Room air enters a disinfection robot through a panel in its round body. Staff take the panel off to change the filter behind it. Heights are from the floor, angles from the panel's middle.

- The body's outside radius is 200 mm, and the panel should lie flush with it. A frame behind the panel has an outside radius of 197 mm, with M4 threads 510 mm high, at 17.5 degrees either side.
- The opening is 40.3 degrees wide and ends at 580.5 mm. Another panel fills it up to 437 mm.
- The filter is 86 mm square, centred 518 mm high. A foam seal is glued to the panel's back and presses on the collar round the filter. Its opening is 80 mm square, on the filter's centre.
- Free area for the air: at least 1,100 mm². No hole over 6 mm.
- Wiped daily with peroxide; UV-C from nearby lamps.
- Two on each robot, so 400 a year.

Frame and body surface leave 3 mm between them, so the panel is 3 mm ABS sheet. It is a plain piece of cylinder: draped hot over a round form, trimmed and drilled once cold, then painted white to keep UV-C off the plastic. Sheet drilled flat would shrink in the heat, and 1% already puts each screw hole 0.6 mm off its thread.

It is 40 degrees wide and stands from 440 to 580 mm, which leaves 0.5 mm at the top and 3 mm to the panel below.

The air enters through 81 holes of 4.5 mm in a square of nine by nine, 9 mm apart. They pass 1,290 mm². The pattern is 76.5 mm across and centred on the filter at 518 mm, so every hole opens inside the foam's 80 mm opening, and the foam has plain sheet to seal on.

Two countersunk M4 screws at mid-height, 510 mm, hold the panel. Two are quick to undo for a filter change, and their heads lie flush for wiping.

The part in CadQuery (millimetres):

```python
"""Filter panel."""

import math
import cadquery as cq

WALL = 3
BODY_R = 200
INSIDE_R = BODY_R - WALL
HATCH_ARC = 40
FILTER_PANEL = (440, 580)
HATCH_SCREW_ARC = 17.5
VENT_D, VENT_PITCH, VENT_COLUMNS = 4.5, 9, 9
INLET_Z = 518
INLET_ROWS = 9
CLEAR = {3: 3.4, 4: 4.5, 5: 5.5, 6: 6.6, 8: 9}  # ISO 273 medium


def radial(angle, radius, z):
    """A place on a round wall, with its Z pointing outward and its Y upward."""
    a = math.radians(angle)
    x, y = math.sin(a), -math.cos(a)
    return cq.Workplane(cq.Plane((radius * x, radius * y, z), (-y, x, 0), (x, y, 0)))


def arc_wall(inner, outer, low, high, arc):
    """A piece of a round wall, arc degrees wide about the front."""
    half = math.radians(arc / 2)
    x, y = math.sin(half), -math.cos(half)
    return (
        cq.Workplane("XY", origin=(0, 0, low))
        .moveTo(-inner * x, inner * y)
        .threePointArc((0, -inner), (inner * x, inner * y))
        .lineTo(outer * x, outer * y)
        .threePointArc((0, -outer), (-outer * x, outer * y))
        .close()
        .extrude(high - low)
    )


panel = arc_wall(INSIDE_R, BODY_R, *FILTER_PANEL, HATCH_ARC)

step = math.degrees(VENT_PITCH / BODY_R)
for i in range(VENT_COLUMNS):
    column = radial(step * (i - (VENT_COLUMNS - 1) / 2), BODY_R + 1, INLET_Z)
    panel = panel.cut(
        column.rarray(VENT_PITCH, VENT_PITCH, 1, INLET_ROWS).circle(VENT_D / 2).extrude(-6)
    )

# Countersunk holes for M4 (ISO 10642) through a cover.
for side in (-1, 1):
    place = radial(side * HATCH_SCREW_ARC, BODY_R, sum(FILTER_PANEL) / 2)
    panel = panel.copyWorkplane(place).pushPoints([(0, 0)]).cskHole(CLEAR[4], 9, 90, depth=6)

result = panel
```
